A griddle's side shelf is a 1 mm steel tray, upside down. At each of its two hanging points (two shelves a griddle, so 80,000 a year) it needs something inside that a pair of bolts can screw into.

Datum: the underside of the shelf's top and the inner face of its side apron. The apron ends in an inward lip, whose upper face is 87 mm down. The bend at the top has a 9 mm inside radius, the one at the lip 1 mm. The fixed bracket that the shelf hangs on has its face parallel to the apron, 22 mm in from it.

Two M6 bolts come through that bracket, 26 and 67 mm down, and reach 9 mm past its face. Stock weld nuts have a 7.9 mm collar. The bolts push and pull along the shelf with 520 N each, in opposite directions, and carry 60 N of weight. It lives outdoors, and the shelf is powder coated after welding.

The bolts' couple has to reach both the shelf's top and the apron's lip, so the cleat is a channel that spans the 87 mm between them: 1.5 mm DC01, 36 mm long, pierced, blanked, folded twice and welded in at both flanges.

Its web lies flat on the bracket's face. The upper flange is 13 mm deep and ends where the apron's large bend begins; the lower one is 20 mm deep and stops just short of the small bend.

Spread over 87 mm, the couple of 520 N × 41 mm becomes 245 N at each flange. At the upper bolt the web bends edgewise with 245 × 26 = 6,400 N·mm, only 20 MPa.

Two 8 mm holes on the centre line centre the weld nuts, which sit behind the web, clear of the bracket. Because the holes are central, the same cleat fits either end of a shelf. The threads are masked when the shelf is coated.

The part in CadQuery (millimetres):

```python
"""Shelf cleat. A channel between the shelf's top and the apron's lip; the step bolts screw into its weld nuts.

z is the height above the floor: the underside of the shelf's top is at 879. y runs from the bracket's face, at 0, to the apron's inner face, at 22.
"""

import cadquery as cq

T = 1
PILOT_HOLE = {6: 8, 10: 12.5}  # DIN 929 weld nuts centre in these by their collars
SHELF_Y = 257
SHELF_Z = 880
APRON_H = 89
APRON_R = 9
BRACKET_T = 3
BRACKET_Y = 231
STEP_BOLT_Z = (853, 812)
CLEAT_T = 1.5
CLEAT_L = 36

CLEAT_HOLES = [(0, z) for z in STEP_BOLT_Z]

top, low, room = SHELF_Z - T, SHELF_Z - APRON_H + T, SHELF_Y - T - BRACKET_Y - BRACKET_T
inside, outside = CLEAT_T, 2 * CLEAT_T  # bend radii

cleat = (
    cq.Workplane("YZ")
    .moveTo(room - APRON_R, top)
    .lineTo(outside, top)
    .tangentArcPoint((-outside, -outside))
    .lineTo(0, low + outside)
    .tangentArcPoint((outside, -outside))
    .lineTo(room - 2 * T, low)
    .lineTo(room - 2 * T, low + CLEAT_T)
    .lineTo(outside, low + CLEAT_T)
    .tangentArcPoint((-inside, inside))
    .lineTo(CLEAT_T, top - outside)
    .tangentArcPoint((inside, inside))
    .lineTo(room - APRON_R, top - CLEAT_T)
    .close()
    .extrude(CLEAT_L / 2, both=True)
)
holes = cq.Workplane("XZ").pushPoints(CLEAT_HOLES).circle(PILOT_HOLE[6] / 2).extrude(5, both=True)

result = cleat.cut(holes)
```
